Each battery module carries on its top three contacts that receive the 5.7 mm pins of the next module, pass 40 A, and sit inside plastic noses 10.4 mm across and 21 mm high. From the nose's foot, the pins' tips come down to 9.4 mm, or 6.4 mm for the longer earth pin, and grip is provided by a bought spring band, 6.5 mm outside and 6 mm long, whose middle must lie about 14 mm up. Below the foot the plastic is 8 mm deep, weld nuts reach down 16 mm, and an M5 cable lug must be connected; the modules stand in garages and sheltered yards, and 90,000 contacts are wanted each year.

The spring is bought, so this part only has to hold it, conduct, and stay fixed in the plastic. It is turned from C360 brass and plated with gold over nickel, against tarnish in damp air.

- The barrel is 8.2 mm across and 18 mm high. That leaves about 1 mm of plastic round it in the nose.
- A recess of 6.5 x 6 mm takes the band. The 6.2 mm lip above it, 0.8 mm long, keeps the band in when a pin is withdrawn.
- The recess leaves the thinnest wall, 0.85 mm or 19.6 mm2: 40 / 19.6 = 2.0 A/mm2.
- The bore is 13 mm deep and ends 5 mm above the foot, 1.4 mm below the earth pin's tip.
- In the plastic, a 9 mm knurled seat resists the lug screw's torque, and a 7.5 mm neck resists push and pull.
- The 10.5 mm shank ends 20 mm below the foot, so the lug clears the weld nuts by 4 mm. Its M5 thread is 10 mm deep.

The model, in CadQuery:

```python
"""Socket contact. A barrel with a recess for its contact band."""

import cadquery as cq

SEAT_D = 9
SEAT_L = 8
SHANK_D = 10.5
SHANK_L = 20
NECK_D = 7.5
NECK_ZS = (-6, -4)
LUG_THREAD, LUG_DRILL = 10, 13  # M5 in each contact's back
BARREL_D, BARREL_L, BORE_D, BORE_L, LIP_L = 8.2, 18, 6.2, 13, 0.8
BAND_D = 6.5
BAND_L = 6


def contact(d, length):
    """Shank, knurled seat and nose. The housing locks in the knurl and in the neck across it."""
    shank, seat, neck, (low, high) = SHANK_D / 2, SEAT_D / 2, NECK_D / 2, NECK_ZS
    return (
        cq.Workplane("XZ")
        .polyline([(0, -SHANK_L), (shank, -SHANK_L), (shank, -SEAT_L), (seat, -SEAT_L), (seat, low), (neck, low), (neck, high), (seat, high),
                   (seat, 0), (d / 2, 0), (d / 2, length), (0, length)])
        .close()
        .revolve(360, (0, 0), (0, 1))
    )


def tapped_contact(d, length):
    return (
        contact(d, length)
        .faces("<Z")
        .workplane(origin=(0, 0, -SHANK_L))
        .cboreHole(4.2, 5, LUG_THREAD, LUG_DRILL)
    )


band = cq.Workplane("XY", origin=(0, 0, BARREL_L - LIP_L)).circle(BAND_D / 2).extrude(-BAND_L)

socket = (
    tapped_contact(BARREL_D, BARREL_L)
    .faces(">Z")
    .workplane(origin=(0, 0, BARREL_L))
    .hole(BORE_D, BORE_L)
    .cut(band)
)

result = socket
```
